A magnet bar on a pipetting head slides on two parallel rods that lean back 12° from vertical, and when lowered it must stay clear of plastic tips 0.5 mm in front of it. Take as datum the point where a rod's axis meets the lowered bar's underside: the bar is 7 mm thick with a 7.92 mm hole, an acetal block with an 8.05 mm hole reaches from 62 to 112 mm above, and a vertical plate stands 35.2 mm behind. The bar rises 50 mm, moving back 10.6, driven by up to 60 N acting 16 mm behind the rods. Ethanol wiping; 300 rods a year.

Play at the magnets is what matters. The rod is ground to 7.95 mm: 0.03 over its hole in the bar, so it presses in, and 0.1 under the one in the block, where it slides dry on acetal. Stainless 303 suits turning and ethanol.

At 96 mm long, the rod still has 33 mm in the block when the bar is down. The bar hangs about 60 mm below the block, so it can swing by 0.05 + 60 x 0.1 / 33, about 0.23 mm, and the tips stay clear. More length would help, but with the bar raised the rod's top already passes the plate behind by only 0.7 mm. The lower end has a 0.5 mm long chamfer for pressing in; the upper one, 1 mm long, helps it find the block.

The part in OpenSCAD (millimetres):

```openscad
// Guide rod. z runs up its axis from its lower end, which sits in the bar, 1 mm above the brief's datum.

$fn = 96;

GUIDE_D = 7.95;
GUIDE_L = 96;

// Revolves (diameter, z) points about z.
module turned(profile) {
    rotate_extrude()
        polygon([for (p = profile) [p[0] / 2, p[1]]]);
}

turned([
    [0, 0],
    [GUIDE_D - 0.6, 0],
    [GUIDE_D, 0.5],
    [GUIDE_D, GUIDE_L - 1],
    [GUIDE_D - 1, GUIDE_L],
    [0, GUIDE_L]
]);
```
